- Needed: 2,000,000 a year, for a disposable 1 mL dispenser tip. It draws liquid in and pushes it out in steps.
- Datum: the barrel's outlet face, piston home.
- Polypropylene barrel, inside: 0.6 mm across up to 0.6; 1.5 at 1.8; 2.5 at 28.2, where a flat floor stops the piston. Bore 5.05 ±0.01 mm from there to 87.6, then a cone to 8.1 at 89.2, and an open mouth up to 96.
- The sealing edge sits on the zero mark at 28.3.
- Dispenser clamp: holds an upright head, top at 110, with three collars 7.2 mm across and 1.6 high, centred at 100.6, 103.6 and 108.1, on a 4.1 mm neck.
- Travel 50 mm upward; it slides dry under 15 N and stays where left.
- Loads: 60 N on the head, home or raised; 2 bar of liquid.
- Under 30 µL left at home.
- Water, ethanol, 4 to 40 °C.

Sealing and sliding come first. HDPE runs dry on polypropylene and is soft enough to carry its own lip: a skirt 0.4 mm thick, 0.08 mm over the bore, open toward the liquid so that pressure tightens it. A groove behind it lets it spring.

A slim nose fills the barrel's passage with 0.1 mm beside it, leaving about 24 µL. Its 3.4 mm shoulder lands on the floor, where 60 N gives 14 MPa.

The rod has four 2 mm wings, which cool faster than a solid round and let air past. They are 4.85 mm across for 10 mm behind the lip, to guide it, then 4.2 mm, so that a bowed rod stays off the bore. A 7.7 mm disc centres the head in the mouth.

It is injection moulded, split lengthwise for the collars and wings, but with unsplit steel round the lip, so no seam crosses the seal. A pin cores the thick head.

CAD program (CadQuery, mm):

```python
"""Piston."""

from math import radians, tan
import cadquery as cq

DRAFT = tan(radians(1))
ROOT_R = 0.3  # inside corners
BORE_D = 5.05
ZERO_Z = 28.3  # the lowest tick, and the lip's edge when home
OUTLET_D, OUTLET_H = 0.6, 0.6
THROAT_END_D, THROAT_TOP_D, THROAT_Z = 1.5, 2.5, 1.8  # inside of the nozzle
END_GAP = 0.1
FLANGE_TOP = 96
FUNNEL_Z, FUNNEL_H = 87.6, 1.6  # inner cone: lead-in for the lip
HEAD_TOP, HEAD_R = 110, 0.2
NECK_D, SHANK_D = 4.1, 6.3
COLLAR_D, COLLAR_H = 7.2, 1.6
COLLAR_ZS = (99.8, 102.8, 107.3)  # undersides
RIDGES, RIDGE_H = 4, 0.12
CORE_D = 2.5  # hole in the head, down to the disc
DISC_D, DISC_Z, DISC_T = 7.7, 94, 1.2  # centres the head when home; the wings widen to it
GATE_FLAT_X = COLLAR_D / 2  # a flat on the disc and one wing keeps the gate's vestige off the barrel
WINGS, WING_T = 4, 2
GUIDE_D, GUIDE_L = 4.85, 10  # the wings guide the piston just behind the lip
ROD_D, RELIEF_L = 4.2, 2  # above that they are relieved, so that a bowed rod doesn't rub the bore
FUNNEL_GAP = 0.8  # the wings' chamfers stay above the barrel's inner cone
LAND_T = 0.8  # the round plate that carries the lip
LIP_D = BORE_D + 0.08
LIP_H, LIP_T, GROOVE_R = 1.3, 0.4, 0.12
LIP_LEAD, LIP_BAND = 0.08, 0.35  # the sealing band lies at the skirt's free end, where it gives
STOP_D = 3.4  # the nose's shoulder, which lands on the floor
NOSE_GAP, TIP_GAP = 0.1, 0.4  # beside and under the nose when home
LIP_Z = ZERO_Z
FLOOR_Z = LIP_Z - END_GAP
LAND_Z = LIP_Z + LIP_H
GUIDE_Z = LAND_Z + GUIDE_L
NOSE_TIP_Z = OUTLET_H + TIP_GAP


def corner(r, z):
    """Selects the corner of a sketch that lies nearest to (r, z)."""
    return cq.selectors.NearestToPointSelector((r, z, 0))


def ridged_rim(z):
    """Half section (r, z) of a collar's rim, upward from its underside at z."""
    steps = 2 * RIDGES
    return [(COLLAR_D / 2 - (0 if i % 2 else RIDGE_H), z + COLLAR_H * i / steps) for i in range(steps + 1)]


def make_head_core():
    """The hole that cores out the piston's necks and shank."""
    bottom = DISC_Z + DISC_T
    depth = HEAD_TOP - bottom
    cone = cq.Solid.makeCone(
        CORE_D / 2 - depth * tan(radians(0.5)), CORE_D / 2, depth, pnt=cq.Vector(0, 0, bottom)
    )
    return cq.Workplane(obj=cone).edges("<Z").fillet(ROOT_R)


# The nose fills the nozzle but for a narrow gap, and its shoulder fills the lip but for a groove
nose = [(0, NOSE_TIP_Z), (OUTLET_D / 2, NOSE_TIP_Z), (THROAT_END_D / 2 - NOSE_GAP, THROAT_Z + TIP_GAP / 2),
        (THROAT_TOP_D / 2 - NOSE_GAP, FLOOR_Z), (STOP_D / 2, FLOOR_Z)]
groove = [(STOP_D / 2 + DRAFT * LIP_H, LAND_Z), (GUIDE_D / 2 - LIP_T, LAND_Z)]
# The lip is a skirt, open toward the liquid, so that pressure tightens it
lip = [(LIP_D / 2 - LIP_T, LIP_Z), (LIP_D / 2 - LIP_LEAD, LIP_Z),
       (LIP_D / 2, LIP_Z + 2 * LIP_LEAD), (LIP_D / 2, LIP_Z + LIP_BAND), (GUIDE_D / 2, LAND_Z)]
rod = [(GUIDE_D / 2, GUIDE_Z), (ROD_D / 2, GUIDE_Z + RELIEF_L), (ROD_D / 2, FUNNEL_Z + FUNNEL_GAP),
       (DISC_D / 2, FUNNEL_Z + FUNNEL_GAP + FUNNEL_H), (DISC_D / 2, DISC_Z + DISC_T)]
head = [(SHANK_D / 2 - DRAFT * (COLLAR_ZS[0] - DISC_Z), DISC_Z + DISC_T), (SHANK_D / 2, COLLAR_ZS[0])]
for z, above in zip(COLLAR_ZS, (*COLLAR_ZS[1:], HEAD_TOP)):
    head += [*ridged_rim(z), (NECK_D / 2, z + COLLAR_H), (NECK_D / 2, above)]

neck_corners = cq.selectors.BoxSelector((NECK_D / 2 - 0.01, 0, -1), (NECK_D / 2 + 0.01, HEAD_TOP + 1, 1))
section = (
    cq.Sketch()
    .polygon([*nose, *groove, *lip, *rod, *head, (0, HEAD_TOP), nose[0]])
    .vertices(neck_corners).fillet(HEAD_R)
    .reset().vertices(corner(*head[0])).fillet(ROOT_R)
    .reset().vertices(corner(*groove[0])).fillet(GROOVE_R)
    .reset().vertices(corner(*groove[1])).fillet(GROOVE_R)
    .reset()
)
piston = (
    cq.Workplane("XZ")
    .placeSketch(section)
    .revolve(360, (0, 0, 0), (0, 1, 0))
    .cut(make_head_core())
)

# Flutes leave the wings, and let the air behind the lip out
root, rim = WING_T / 2, DISC_D / 2
flute_section = (
    cq.Sketch()
    .polygon([(root, root), (rim, root - DRAFT * rim), (rim, rim), (root - DRAFT * rim, rim), (root, root)])
    .vertices(corner(root, root)).fillet(ROOT_R)
    .reset()
)
flute = (
    cq.Workplane("XY", origin=(0, 0, LAND_Z + LAND_T))
    .placeSketch(flute_section)
    .extrude(DISC_Z - LAND_Z - LAND_T)
)
for i in range(WINGS):
    piston = piston.cut(flute.rotate((0, 0, 0), (0, 0, 1), 360 / WINGS * i))

# The gate's flat
gate_flat = cq.Workplane("XY", origin=(GATE_FLAT_X, 0, FUNNEL_Z)).box(
    DISC_D, DISC_D, FLANGE_TOP - FUNNEL_Z, centered=(False, True, False)
)
result = piston.cut(gate_flat)
```
